Light from four small lamps on a circuit board has to reach the outside of an e-bike battery's case, through a wall 3.8 mm thick, so that the rider can read the charge. Taking the panel's centre and the wall's inner face as datum, the wall has four windows of 3 x 4.6 mm at -4.5, 2.8, 10.1 and 17.4 mm along the panel; the board's face lies 5.65 mm behind the wall, and the rim of a push button takes the space beyond -11.75 mm. At the other end a rib on the wall, which guides the board, begins at 20.49 mm. A clear film 0.25 mm thick is stuck over the windows outside and needs support there against fingers and water jets; 30,000 sets of windows are to be filled each year.

Four windows in a row could take four loose pipes, but one moulding is easier to fit: there is one part to place and seal instead of four. I make it in clear PC, which carries the light and bears a finger's push.

Each pipe is 2.85 x 4.45 mm at the foot, 0.15 mm less than its window, and tapers slightly so that it leaves the mould and enters the wall easily. It is 3.8 mm long, as deep as the wall, so its end lies flush under the film and backs it up. A shorter pipe would leave a hollow into which a finger could dent the film.

A bar 1.5 mm thick joins the pipes behind the wall. It measures 27.6 x 7.6 mm and overlaps the windows by 1.5 mm above and below and by 1.35 mm at both ends. That stops the pipes from sliding outward and gives a bead of sealant a ledge to sit on. Between the bar and the board 4.15 mm remain for the lamps, and the bar ends 4.4 mm short of the button's rim. Its other end, at 20.25 mm, stays 0.24 mm clear of the rib that guides the board. That rib sets the bar's length: at 28.2 mm, about the same centre, the bar would run up to 0.06 mm into it.

The model, in CadQuery:

```python
"""Light guide."""

import cadquery as cq

RIB_DRAFT = 0.6
FIT = 0.3
HALF = 47
RIM = 3.6
PANEL_Y = 47.5
LAMP_X = -4.5
LAMP_PITCH = 7.3
LAMP = (3, 4.6)
LAMPS = [LAMP_X + k * LAMP_PITCH for k in range(4)]


def sheet(length, width, thickness, corner=2):
    """A flat piece with round corners."""
    return (
        cq.Workplane("XY")
        .rect(length, width)
        .extrude(thickness)
        .edges("|Z")
        .fillet(corner)
    )


ribs = (
    cq.Workplane("XY")
    .pushPoints([(x, 0) for x in LAMPS])
    .rect(LAMP[0] - 0.15, LAMP[1] - 0.15)
    .extrude(PANEL_Y - FIT - HALF + RIM, taper=RIB_DRAFT)
)

guide = (
    sheet(4 * LAMP_PITCH - 1.6, LAMP[1] + 3, -1.5, 1)  # ends short of the rib that guides the board
    .translate((sum(LAMPS) / 4, 0, 0))
    .union(ribs)
)

result = guide
```
